An examination arm arrives as a finished unit on a flat plate, and this part hangs it on a robot's upright aluminium post. The post's front is 80 mm wide, with T-slots for M6 nuts 20 mm either side of the middle and two 4 mm dowels on the centre line, 15 mm above and below the datum height. The plate's back must stand 47 mm ahead of the post. It has two 4 mm dowels at the datum height, 50 mm left and right, standing 4 mm out, and M6 threads at the same 50 mm, 39 mm above and below. These M6 screws can only be reached from behind. Overloaded, the arm tilts the joint with 30 Nm and twists it about the upright axis with 10. We need 20 a year.

The 47 mm gap could be filled by a milled block, but a sheet folded into a top hat does it with far less metal and machine time. I use 4 mm mild steel, laser-cut, folded and zinc-plated.

The flanges turn outwards to 61 mm from the centre. That puts the arm's M6 screws outside the legs, where a key reaches them from behind. The legs stand 60 mm apart inside. With a 4 mm bend radius the web is flat to 26 mm from the centre, and the M6 heads at 20 mm end at 25.3.

The part is 124 mm high so that its post screws can sit 100 mm apart. Then 30 Nm pulls with only 300 N, shared by two screws. The legs stand edge-on to that load, which makes them stiff where a camera at the arm's end would show any give. Holes of 4.1 mm slip over all four dowels, but the two in the flanges may be only 0.1 mm out in their 100 mm, and four bends lie between them. Folding scatters more than that, so these two are drilled after folding and before plating, in one setting from the web's dowel holes. The web's four M6 holes are drilled then too: their edges lie only 2.7 mm from the bends, which would draw them out of round.

CAD program (CadQuery, mm):

```python
"""Shoulder bracket.

x is forward, y to the left, z up. The post, here called the mast, has its front at x = 28; the datum height is z = 997.
"""

import cadquery as cq

SIDES = (1, -1)  # left, right
mast_x = 8
mast_d = 40
slot_pitch = 40
mast_front = mast_x + mast_d / 2
mast_slot_y = slot_pitch / 2
dowel_slip = 4.1
mast_dowel_pitch = 30
plate_front_x, plate_t, bracket_t = 81, 6, 4
mount_y = 50
mount_z, mount_pitch, mast_bolt_pitch = 997, 78, 100
CLEAR = {2: 2.4, 2.5: 2.9, 3: 3.4, 4: 4.5, 5: 5.5, 6: 6.6, 8: 9}

mount_zs, mast_bolt_zs = ([mount_z + s * pitch / 2 for s in (-1, 1)] for pitch in (mount_pitch, mast_bolt_pitch))

# The bracket hangs on two dowels, which give it its height and hold it level.
mast_dowels = [(0, mount_z + s * mast_dowel_pitch / 2) for s in SIDES]
mast_bolts = [(s * mast_slot_y, z) for s in SIDES for z in mast_bolt_zs]
mount_bolts, mount_dowels = ([(s * mount_y, z) for s in SIDES for z in zs] for zs in (mount_zs, [mount_z]))

front = plate_front_x - plate_t
half_w, half_h = mount_y + 11, mast_bolt_pitch / 2 + 12
leg_in = 30
leg_out = leg_in + bracket_t


def bends(body, outside):
    """The upright edges at the bends, on the outside or the inside of the fold."""
    return body.edges("|Z").filter(
        lambda e: abs(e.Center().y) < half_w - 1
        and (mast_front + 1 < e.Center().x < front - 1) != outside
    )


# A top-hat bracket on the mast's front
hat = (
    cq.Workplane("XY", origin=(0, 0, mount_z - half_h))
    .polyline([
        (front, -half_w),
        (front, -leg_in),
        (mast_front + bracket_t, -leg_in),
        (mast_front + bracket_t, leg_in),
        (front, leg_in),
        (front, half_w),
        (front - bracket_t, half_w),
        (front - bracket_t, leg_out),
        (mast_front, leg_out),
        (mast_front, -leg_out),
        (front - bracket_t, -leg_out),
        (front - bracket_t, -half_w),
    ])
    .close()
    .extrude(2 * half_h)
)
hat = bends(hat, outside=False).fillet(bracket_t)
hat = bends(hat, outside=True).fillet(2 * bracket_t)

drilling = cq.Workplane("YZ", origin=(front, 0, 0))
result = (
    hat.copyWorkplane(drilling)
    .pushPoints(mast_bolts + mount_bolts)
    .hole(CLEAR[6])
    .copyWorkplane(drilling)
    .pushPoints(mast_dowels + mount_dowels)
    .hole(dowel_slip)
)
```
